- Catches the sliding wire bolt that holds a lantern's door shut.
- Datum: the lantern's corner line and the plane of the doorway's wall. The bolt's line runs parallel to the corner, 1.7 mm outside it and 6.8 mm in front of the plane.
- Bolt: 1.2 mm wire. It comes down from a guide on the door, and its tip stops 9.1 mm below the guide's end, up to 0.5 mm off line.
- Leave at least 1 mm below the guide, since the door can sag.
- The door's edge runs parallel to the corner, 1.5 mm inside it.
- Mounting: the post's leg on the neighbouring wall, turned back 58.8 degrees, its surface 0.6 mm under that wall's plane and free for 6.7 mm.
- The bolt should stand at least 6 mm deep.
- Door's push in a 5 g knock: 3.4 N.
- 20,000 a year, painted.

The bolt has to find this hole every time, on a door that hangs with some play. The bore is therefore 2.6 mm for 1.2 mm wire. With the tip 0.5 mm off line, 0.2 mm is still free.

The curl is 13 mm long and begins 1.5 mm below the guide, so the bolt stands 7.6 mm in it and the door has room to sag.

It is a strip of 0.8 mm DC01. A foot on the neighbouring leg of the post takes the spot welds, clear of the door. A 31 degree bend brings the strip straight out to the bolt's line, where it curls 295 degrees. The full 13 mm width runs from foot to curl, so there is no neck to bend when the door pushes. A progressive die notches, curls and bends it.

CAD program (FreeCAD, mm):

```python
"""Keeper. X runs up the corner line, from a point 8 mm below the guide; Y points past the corner, and Z out of the doorway's wall."""

from math import asin, atan, cos, degrees, radians, sin, tan
import FreeCAD as App
import Part
from FreeCAD import Vector

T, FRAME_T = 0.6, 0.8  # sheet of the shell, and of the posts, stiles and door fittings
R = 0.6  # least inside bend radius
TAN30 = tan(radians(30))
SIDE_LOW = 53
SIDE_TOP = 78
BODY_H = 113
LEAN = degrees(atan((SIDE_TOP - SIDE_LOW) / 2 / TAN30 / BODY_H))
FOLD = 2 * degrees(asin(cos(radians(LEAN)) / 2))
GLASS_T = 2.5
GLASS_ROOM = GLASS_T + 0.3
DOOR_PROUD = FRAME_T + T + GLASS_ROOM + T + 0.4  # stile, rail, glass, wing and clearance
BOLT_D = 1.2
CURL = 295
WIRE_PLAY, KEEPER_PLAY = 0.4, 1.4  # for paint and the scatter of welded fittings
GUIDE_R = (BOLT_D + WIRE_PLAY) / 2
BOLT_Y, BOLT_Z = 1.7, DOOR_PROUD + FRAME_T + GUIDE_R
FOOT_W = 6.5
GUIDE_L = 13


def fixed_leaf(wire_y, wire_z, bore_r):
    """A foot on the post's other leg, a shank that stands out past the corner, and a curl round the wire."""
    fold, bend, proud = radians(FOLD), 90 - FOLD, FRAME_T - T
    start = (FOOT_W * cos(fold) + proud * sin(fold), proud * cos(fold) - FOOT_W * sin(fold))
    foot = (start[0] - wire_y + bore_r) / cos(fold)
    back = 2 * R * tan(radians(bend / 2))
    steps = [foot - back, (-bend, 2 * R), wire_z - start[1] - foot * sin(fold) - back, (-CURL, bore_r)]
    return start, 180 - FOLD, steps, FRAME_T


KEEPER = fixed_leaf(BOLT_Y, BOLT_Z, (BOLT_D + KEEPER_PLAY) / 2)


def direction(angle):
    """The unit vector at that angle in the section's plane."""
    return Vector(0, cos(radians(angle)), sin(radians(angle)))


def profile(section, up=0):
    """The line of a bent section, that far into the metal: two points for a straight, three for a bend."""
    start, heading, steps, t = section
    at = Vector(0, *start) + direction(heading + 90) * up
    runs = []
    for step in steps:
        if isinstance(step, tuple):
            angle, radius = step
            arm = radius + t - up if angle > 0 else -(radius + up)
            centre = at + direction(heading + 90) * arm
            middle = centre - direction(heading + angle / 2 + 90) * arm
            heading += angle
            runs.append((at, middle, centre - direction(heading + 90) * arm))
        else:
            runs.append((at, at + direction(heading) * step))
        at = runs[-1][-1]
    return runs


def sheet_face(section):
    """The cut through a bent section."""
    under, top = profile(section), profile(section, section[-1])
    edges = []
    for run in under + top:
        if len(run) == 3:
            edges.append(Part.Arc(*run).toShape())
        else:
            edges.append(Part.LineSegment(*run).toShape())
    edges.append(Part.LineSegment(under[0][0], top[0][0]).toShape())
    edges.append(Part.LineSegment(under[-1][-1], top[-1][-1]).toShape())
    return Part.Face(Part.Wire(Part.sortEdges(edges)[0]))


section = KEEPER
length = GUIDE_L

result = sheet_face(section).translated(Vector(-length / 2, 0, 0)).extrude(Vector(length, 0, 0))
Part.show(result)
```
